Customers of a vending cart take their cup from a bay with a gold frame round it. A white facing on that frame makes the bay easy to find.

- The frame is flat acrylic, 234 mm square outside with 40 mm corners, and 198 mm square inside with 22 mm corners.
- A narrow gold edge must show all round, both inside and outside.
- Hands and cups brush past it. It is wiped daily with mild detergent.
- No screw heads may show.
- Number needed: 120 a year.

This is a flat ring that only has to look clean and stay on, so I cut it by laser from 3 mm white acrylic. The colour goes right through, so scratches from cups don't show another colour, and it needs no paint.

A 3 mm step on each side leaves the gold visible. That makes the ring 228 mm square outside and 204 mm inside, 12 mm wide. The corners follow at 37 and 25 mm radius, which keeps the gold edge equally wide round the bends.

The ring is bonded flat onto the frame. Both are acrylic, so they grow alike with temperature, and the whole 12 mm width carries the bond.

CAD program (CadQuery, mm):

```python
"""Bay inlay."""

import cadquery as cq

BAY = (85, 688, 198, 198, 22, 18)
INLAY_T = 3
BEZEL_EDGE = 3

opening = BAY
t = INLAY_T
inset = BEZEL_EDGE

_, _, w, h, r, wide = opening

window = (
    cq.Workplane("XY")
    .rect(w + 2 * inset, h + 2 * inset)
    .extrude(t)
    .edges("|Z")
    .fillet(r + inset)
)

result = (
    cq.Workplane("XY")
    .rect(w + 2 * (wide - inset), h + 2 * (wide - inset))
    .extrude(t)
    .edges("|Z")
    .fillet((r + wide if r > 5 else 8) - inset)
    .cut(window)
)
```
